- Job: carries the two wheels of a garden chipper, which turn freely on it.
- Datum: the machine's mid-plane; distances run outward along the axle, the same on both sides.
- Support: a frame tube, 17 mm bore, from the mid-plane to 240.5 mm.
- On each side, in order: a 3 mm washer (17 mm bore) against the tube; a wheel hub, 16.5 mm bore, from 244 to 316 mm; a second 3 mm washer whose outer face lies at 319.5 mm.
- A 4 mm split pin must hold each outer washer.
- Load: 590 N at each wheel's middle, 280 mm out, on a bump.
- Room: the ends may reach 345 mm.
- Used on wet grass, stored in a shed.
- 3,000 a year.

The axle must pass a 16.5 mm hub bore, turn freely in it and hold 590 N at 39.5 mm beyond its support. Bright bar of 16 mm leaves 0.5 mm of play in the hubs. Bending at the tube's end is 590 x 39.5 = 23.3 N m; over 402 mm³ that is 58 MPa, low for any drawn steel. So the steel is chosen for machining: free-cutting 11SMnPb30, zinc plated against wet grass.

The bar is sawn to 658 mm and cross-drilled 4 mm at 321.5 mm from the middle, so the pin's near side meets the washer at 319.5 mm. The holes lie outside the wheels, where the bar carries no bending. Beyond each hole 5.5 mm of bar remains. Both ends have 1 mm chamfers, which lead the bar through tube, washers and hubs.

The part in CadQuery (millimetres):

```python
"""Axle."""

import cadquery as cq

AXLE_D = 16
AXLE_L = 658
PIN_D = 4
WHEEL_X = 280
HUB_L = 72
WASHER_16, END_PLAY = 3, 0.5
PIN_X = WHEEL_X + HUB_L / 2 + WASHER_16 + END_PLAY + PIN_D / 2

axle = (
    cq.Workplane("XY")
    .circle(AXLE_D / 2)
    .extrude(AXLE_L / 2, both=True)
    .faces("<Z or >Z")
    .edges()
    .chamfer(1)
)
pins = (
    cq.Workplane("YZ")
    .pushPoints([(0, -PIN_X), (0, PIN_X)])
    .circle(PIN_D / 2)
    .extrude(AXLE_D, both=True)
)

result = axle.cut(pins)
```
